- Pushes a flat pallet lengthwise against a stop; loosened and tightened by hand at every change.
- Datum: the end face of a clamp bar, and the bar's side that touches the pallet.
- The bar is 20 wide and 14 high and lies on a table. An M4 thread enters its end face at mid-height, 5 from the datum side.
- The pallet lies along that side, and its end stands 0.5 to 2 proud of the bar's end.
- A thumb knob with an M4 stem clamps the part, with a pull of about 250 N.
- It must not scrape the table.
- Two on each machine, 600 a year.

The shoe is a small lever. Its heel rests on the bar, its toe on the pallet, and the knob pulls between them. It is a flat plate, 26 x 11.5 x 3, laser-cut from 5052-H32 and painted.

The heel reaches 18 from the bar's side and the toe 8 over the pallet. With the pallet 2 proud the shoe tilts atan(2 / 18) = 6.3°. The 4.5 hole lets an M4 stem tilt about 8.6° in 3 mm of plate. A heel that reached only 12 would let the shoe tilt 9.5°, and it would bind on pallets more than 1.8 proud.

The knob's flat face, 13 across, does not tilt along. Alone it would press on the raised toe side, up to 1.5 past the bar's side, so the heel would lift and the stem would be bent with about 250 x 5 / (3.14³ x π / 32) = 411 MPa, near the yield of common screws. So a ball-and-cone washer pair for M4 that swivels 7° goes under the knob, which then pulls at the hole's centre. With a pair 4 high, the knob's 16 mm stem still has 16 - 4 - 3 - 1.4 = 7.6 in the bar.

With the pull centred on the hole, the pallet gets 250 x 13 / 18 = 181 N. Beside the hole that bends the plate with 181 x 5 / (7 x 3² / 6) = 86 MPa, under half of yield.

Held by the stem alone, the loosened shoe would drop 0.25 and its toe could swing down to the table. So a lengthwise slot, 5 x 3.4 and centred 14 from the bar's side, rides on a 3 mm pin. The pin is asked of the bar's designer: 3 x 20, pressed 12 deep into the bar's end at mid-height, so that it stands 8 out. The play still lets the toe sink 0.25 + 13 x (0.25 + 0.2) / 9 = 0.9. A height of 13.8 would leave only 0.1 above the table, and the toe would scrape. The height of 11.5 leaves 1.25, and 0.35 with the toe sunk. The play also lets the toe rise, to 1.25 + 0.5 = 1.75 above the table at the pallet's edge, and a thinner pallet could slip under it, so the pallets' thickness must be asked for.

The part in FreeCAD (millimetres):

```python
"""Clamp shoe, drawn flat. Its heel rests on the bar's end (Z = 0), and its toe reaches past the bar's pallet side (X = 0). Y = 0 is the bar's mid-height."""

import FreeCAD as App
import Part
from FreeCAD import Vector

UP = Vector(0, 0, 1)
CLEAR = {2.5: 2.9, 3: 3.4, 4: 4.5, 5: 5.5, 6: 6.6}
BAR_H = 14
TABLE_GAP = 1.25  # the toe can sink 0.9 when loosened
KNOB_X = 5
PIN_X = 14  # guide pin in the bar's end, 3 thick
SHOE_X, SHOE_T = (-8, 18), 3


def slot(length, width, x, height):
    """Slot along X, centred on (x, 0) and raised from Z = 0."""
    r = width / 2
    left, right = x - length / 2 + r, x + length / 2 - r
    outline = Part.Wire([
        Part.LineSegment(Vector(left, -r, 0), Vector(right, -r, 0)).toShape(),
        Part.Arc(Vector(right, -r, 0), Vector(right + r, 0, 0), Vector(right, r, 0)).toShape(),
        Part.LineSegment(Vector(right, r, 0), Vector(left, r, 0)).toShape(),
        Part.Arc(Vector(left, r, 0), Vector(left - r, 0, 0), Vector(left, -r, 0)).toShape(),
    ])
    return Part.Face(outline).extrude(UP * height)


toe, heel = SHOE_X
width = BAR_H - 2 * TABLE_GAP
shoe = Part.makeBox(heel - toe, width, SHOE_T, Vector(toe, -width / 2, 0))
corners = [e for e in shoe.Edges if abs(e.BoundBox.ZLength - SHOE_T) < 0.01]
shoe = shoe.makeFillet(0.5, corners)
shoe = shoe.cut(Part.makeCylinder(CLEAR[4] / 2, SHOE_T, Vector(KNOB_X, 0, 0)))
shoe = shoe.cut(slot(5, CLEAR[3], PIN_X, SHOE_T))  # rides on the guide pin

result = shoe
Part.show(result)
```
